- The shaft body of a 1.1 m roller brush that scrubs solar panels at 300 rpm. Datum: its middle.
- Six bought bristle sleeves slide onto it from one end when they are renewed. Their bore is 40.4 mm, and with their play they fill the length between −555 and +555 mm.
- A collar at each end of the sleeves is held across the core: at −561 mm by a 5 mm pin, which also carries the drive, and at +561 mm by an M4 bolt.
- A journal goes into each end and is made to suit the core. The bearings are centred at ±597 mm, and their housings begin at ±593 mm.
- Torque: 8 N m peak, brought in at one end.
- Side load: 154 N spread over the length, from drag and the head's weight.
- The bristle tips have 4.5 mm of room under a hood.
- Always wet. One per robot, 200 a year.

Sleeves with a 40.4 mm bore slide easily over a standard 40 mm tube, so the core is sawn from stock and needs no turning. I take 6063-T6.

The wall is 2 mm. Over 1,193 mm between bearings the core sags 5 × 154 × 1,193³ / (384 × 69,000 × 43,200) = 1.1 mm, about a quarter of the room under the hood. Bending stress is only about 11 MPa, so stiffness decides the section.

It is 1,140 mm long. Each end stands 9 mm past the cross hole's centre, which leaves 6.5 mm of metal outside the hole and 23 mm to the bearing housing.

The two 5 mm cross holes go through both walls. If the pin alone carried the peak torque, it would press with 8,000 / 38 / (5 × 2) = 21 MPa. The holes are reamed together with those of the journals, so that the drive pin fits without play.

The part in FreeCAD (millimetres):

```python
"""Brush core."""

import FreeCAD as App
import Part
from FreeCAD import Vector

SIDES = (1, -1)
CORE_D, CORE_WALL, CORE_Y = 40, 2, 570
CROSS_PIN, CROSS_PIN_Y = 5, 561


def holes(points, d, depth):
    """Round holes that reach depth to both sides of the plane."""
    return [
        Part.makeCylinder(d / 2, 2 * depth, Vector(x, -depth, z), Vector(0, 1, 0))
        for x, z in points
    ]


def barrel(d, z0, z1, inside=0):
    shape = Part.makeCylinder(d / 2, z1 - z0, Vector(0, 0, z0))
    if inside:
        shape = shape.cut(Part.makeCylinder(inside / 2, z1 - z0, Vector(0, 0, z0)))
    return shape


def make_brush_core():
    core = barrel(CORE_D, -CORE_Y, CORE_Y, CORE_D - 2 * CORE_WALL)
    return core.cut(holes([(0, side * CROSS_PIN_Y) for side in SIDES], CROSS_PIN, CORE_D))


result = make_brush_core()
Part.show(result)
```
